- Bolts one pole of an induction coil to a flat copper terminal, and passes 1,200 A and the coolant.
- Datum: centre of the 6 mm coolant port, on the contact face.
- Two M6 screws with 12 mm washers, 16.5 mm either side of the port.
- The split between the poles is 2 mm wide. Its middle lies 12 mm from the port and runs parallel to the line through the two screws.
- A copper tube, 11 mm square with 0.8 mm outer corners and an 8 mm bore, is torch-brazed on. Its square-cut end is centred on the port's axis, 6 mm above the contact face, and the tube leans 8 degrees towards the split.
- An 8 × 1.5 EPDM O-ring seals the port. It must stay in place when the coil is unscrewed.
- After brazing, a sleeve on a core of 65 mm bore must pass over both poles' flanges together.
- Test pressure 6 bar; about 3.3 kN a screw.
- 400 needed each year.

A torch can make ordinary copper brittle, so this is oxygen-free copper, milled from flat bar. The block is 22 × 48 × 9 mm, with 6.6 mm screw holes that keep about 4 mm of copper to the edge.

The two corners away from the split have a 12 mm radius. The pair then measures 57 mm across its corners and passes the 65 mm core. Square corners would make it 66.5 mm.

The tube sits in a socket 11.2 mm square, which leaves 0.1 mm a side for filler. It is tilted 8 degrees and 3 mm deep at its middle, with 1 mm corners for the cutter.

On the contact face the O-ring's recess is 1.15 mm deep, so the ring is squeezed by 23% when copper meets copper. Its mouth is 10.6 mm against the ring's 11 mm, and the wall is undercut by 30 degrees to hold the ring. At least 4 mm of copper remains between recess and socket.

CAD program (FreeCAD, mm):

```python
"""Flange half. Contact face on z = 0, the port on the axis, the split toward -X."""

import math

import FreeCAD as App
import Part
from FreeCAD import Vector

LEAD = 11
SPREAD = 8  # degrees, each lead out to its flange half
FLANGE_W = 22
FLANGE_H = 48
FLANGE_T = 9
FLANGE_R = 12
FLANGE_EDGE = 0.3
SPLIT = 2
BOLT_HOLE = 6.6
BOLT_PITCH = 33
PORT_Y = 12  # each port lies midway between two screws
PORT_D = 6
SOCKET_DEPTH, SOCKET_R = 3, 1
RECESS_D, RECESS_DEPTH = 10.6, 1.15  # the mouth is 0.4 under the ring
UNDERCUT = 30  # degrees; a half dovetail keeps the ring in while coils are changed
BRAZE_GAP = 0.1  # a side
SOCKET = LEAD + 2 * BRAZE_GAP
SOCKET_X = FLANGE_T - SOCKET_DEPTH
SPLIT_EDGE = SPLIT / 2 - PORT_Y  # measured from the port
RECESS_FLOOR_D = RECESS_D + 2 * RECESS_DEPTH * math.tan(math.radians(UNDERCUT))


def socket_floor():
    """The seat of the lead's end in a flange half, square to the spread."""
    return App.Placement(Vector(0, 0, SOCKET_X), App.Rotation(Vector(0, 1, 0), -SPREAD))


flange = Part.makeBox(FLANGE_W, FLANGE_H, FLANGE_T, Vector(SPLIT_EDGE, -FLANGE_H / 2, 0))
corners = [
    e
    for e in flange.Edges
    if e.BoundBox.ZLength > FLANGE_T / 2 and e.CenterOfMass.x > SPLIT_EDGE + FLANGE_W / 2
]
flange = flange.makeFillet(FLANGE_R, corners)
rims = [e for e in flange.Edges if e.BoundBox.ZLength < FLANGE_T / 2]
flange = flange.makeChamfer(FLANGE_EDGE, rims)

for y in (-BOLT_PITCH / 2, BOLT_PITCH / 2):
    flange = flange.cut(Part.makeCylinder(BOLT_HOLE / 2, FLANGE_T + 2, Vector(0, y, -1)))
flange = flange.cut(Part.makeCylinder(PORT_D / 2, FLANGE_T + 2, Vector(0, 0, -1)))

# seal recess
flange = flange.cut(Part.makeCone(RECESS_D / 2, RECESS_FLOOR_D / 2, RECESS_DEPTH))

# socket
socket = Part.makeBox(SOCKET, SOCKET, FLANGE_T, Vector(-SOCKET / 2, -SOCKET / 2, 0))
socket = socket.makeFillet(
    SOCKET_R, [e for e in socket.Edges if e.BoundBox.ZLength > FLANGE_T / 2]
)
flange = flange.cut(socket.transformed(socket_floor().toMatrix()))

result = flange
Part.show(result)
```
